On the outer face of a test table's bearing head stand a motor ring 264 mm across and 22 mm high, on it two limit switches 62 mm from the face at their tips, whose nuts reach out to a radius of 132.5 mm, a brake 190 mm across and 50 mm high, and a turning switch cam that sweeps a radius of 131.3 mm and reaches 67.2 mm from the face. A frame must enclose them all round and carry a flat closing plate on four M4 screws, and withstand 300 N from a leaning hand. The head is 280 mm square with its two upper corners cut by 75 mm and its lower ones by 10 mm, and has eight M5 threads at (±60, ±130) and (±130, ±60) mm from the axis; the frame may stand out by up to 100 mm, and 20 a year are needed.

The frame follows the head's outline, so the two read as one body and no edge stands out. At 20 a year a pattern would not pay for such a plain shape; it is cut from 6061 plate, then drilled and painted.

Its depth of 72 mm leaves 4.8 mm between the cam's screws and the closing plate. The bore is 266 mm: 1 mm round the motor ring, 0.5 mm outside the corners of the switches' nuts and 1.7 mm outside the cam's sweep, while the side walls keep 7 mm at their thinnest. The corners hold far more metal, and all the screws go there.

The eight M5 heads are sunk 32 mm, so the screws clamp 40 mm and can be 50 mm long instead of over 80. Four blind M4 threads in the outer face take the closing plate. The finished frame weighs 17,100 mm² × 72 mm × 2.7 g/cm³ = 3.3 kg.

The part in build123d (millimetres):

```python
"""Left cover."""

import math
from typing import NamedTuple
from build123d import *

THREAD_PITCH = {3: 0.5, 4: 0.7, 5: 0.8, 6: 1, 8: 1.25, 10: 1.5, 12: 1.75, 16: 2}
TAP_DRILL = {3: 2.5, 4: 3.3, 5: 4.2, 6: 5, 8: 6.8, 10: 8.5, 12: 10.2, 16: 14}
CLEARANCE = {3: 3.4, 4: 4.5, 5: 5.5, 6: 6.6, 8: 9, 10: 11}
COUNTERBORE = {4: 8, 5: 9.5}
SUNK_HEAD = 2.24  # ISO 10642, times the thread
DRILL_POINT = 0.3  # of a 118 degree drill, times its diameter


class Screws(NamedTuple):
    """A set of screws. Their heads bear at z = seat and look toward +z (way 1) or -z; they pass grip before they take thread."""

    size: int
    length: int
    spots: list
    seat: float
    grip: float
    way: int = 1
    standard: str = "ISO4762"
    sink: float = 0  # depth of the counterbore

    def places(self, origin=0):
        return [Pos(x, y, self.seat - origin) * Rot(0 if self.way > 0 else 180, 0, 0) for x, y in self.spots]


def corners(x, y):
    return [(x, y), (-x, y), (-x, -y), (x, -y)]


ARM_OUT = 430
HEAD_W = 280
HEAD_TOP_CUT = 75
HEAD_LOW_CUT = 10
LEFT_COVER_T = 72
END_PLATE_T = 4
COVER_BORE = 266
COVER_SPOTS = corners(60, 130) + corners(130, 60)
LEFT_COVER_SCREWS = Screws(5, 50, COVER_SPOTS, ARM_OUT + 40, 40, sink=LEFT_COVER_T - 40)
END_PLATE_SCREWS = Screws(4, 12, [(76, 118), (-76, 118), (-120, -120), (120, -120)], END_PLATE_T, END_PLATE_T, standard="ISO10642")
UP = (Align.CENTER, Align.CENTER, Align.MIN)


def station(z):
    return Pos(0, 0, z)


def hole_form(*outline):
    """What a drill, tap or countersink takes out: (diameter, z) from the mouth down."""
    points = [(0, 0, outline[0][1])] + [(d / 2, 0, z) for d, z in outline]
    if outline[-1][0]:
        points.append((0, 0, outline[-1][1]))
    return Solid.revolve(Face(Wire.make_polygon(points)), 360, Axis.Z)


def through_hole(d, depth):
    add(hole_form((d, 0), (d, -depth)), mode=Mode.SUBTRACT)


def tapped_hole(size, engaged, mouth=0):
    """Tapped two pitches past the screw's tip, and drilled two more."""
    pilot, thread = TAP_DRILL[size], mouth - engaged - 2 * THREAD_PITCH[size]
    floor = thread - 2 * THREAD_PITCH[size]
    add(hole_form((size, mouth), (size, thread), (pilot, thread), (pilot, floor), (0, floor - DRILL_POINT * pilot)), mode=Mode.SUBTRACT)


def tapped_holes(screws, origin=0, through=0):
    """The threads for a set of screws: blind, or through a wall of that thickness."""
    with Locations(*[place * station(-screws.grip) for place in screws.places(origin)]):
        if through:
            through_hole(screws.size, through)
        else:
            tapped_hole(screws.size, screws.length - screws.grip)


def clearance_holes(screws, origin=0):
    """The plain, counterbored or countersunk holes that a set of screws passes."""
    d, head = CLEARANCE[screws.size], SUNK_HEAD * screws.size
    if screws.standard == "ISO10642":
        mouth = [(head, 0), (d, (d - head) / 2)]
    elif screws.sink:
        mouth = [(COUNTERBORE[screws.size], screws.sink), (COUNTERBORE[screws.size], 0), (d, 0)]
    else:
        mouth = [(d, 0)]
    with Locations(*screws.places(origin)):
        add(hole_form(*mouth, (d, -screws.grip)), mode=Mode.SUBTRACT)


def rounded(points):
    """A face from corners (x, y) or (x, y, radius)."""
    face = Face(Wire.make_polygon([point[:2] for point in points]))
    for x, y, radius in (point for point in points if len(point) > 2):
        face = face.fillet_2d(radius, [face.vertices().sort_by_distance((x, y, 0))[0]])
    return face


def extrude_here(outline, amount, mode=Mode.ADD):
    """A pad or pocket of that outline at each of the current locations."""
    add(Solid.extrude(rounded(outline), (0, 0, amount)), mode=mode)


def head_outline(inset=0):
    """The heads' section about the pitch axis, y up."""
    half = HEAD_W / 2 - inset
    top, low = (cut - inset * (2 - math.sqrt(2)) for cut in (HEAD_TOP_CUT, HEAD_LOW_CUT))
    return [(low - half, -half), (half - low, -half), (half, low - half), (half, half - top), (half - top, half), (top - half, half), (-half, half - top), (-half, low - half)]


def head_cover(thickness, screws):
    extrude_here(head_outline(), thickness)
    Cylinder(COVER_BORE / 2, thickness, align=UP, mode=Mode.SUBTRACT)
    clearance_holes(screws, ARM_OUT)
    tapped_holes(END_PLATE_SCREWS, -thickness)


with BuildPart() as cover:
    head_cover(LEFT_COVER_T, LEFT_COVER_SCREWS)

result = cover.part
```
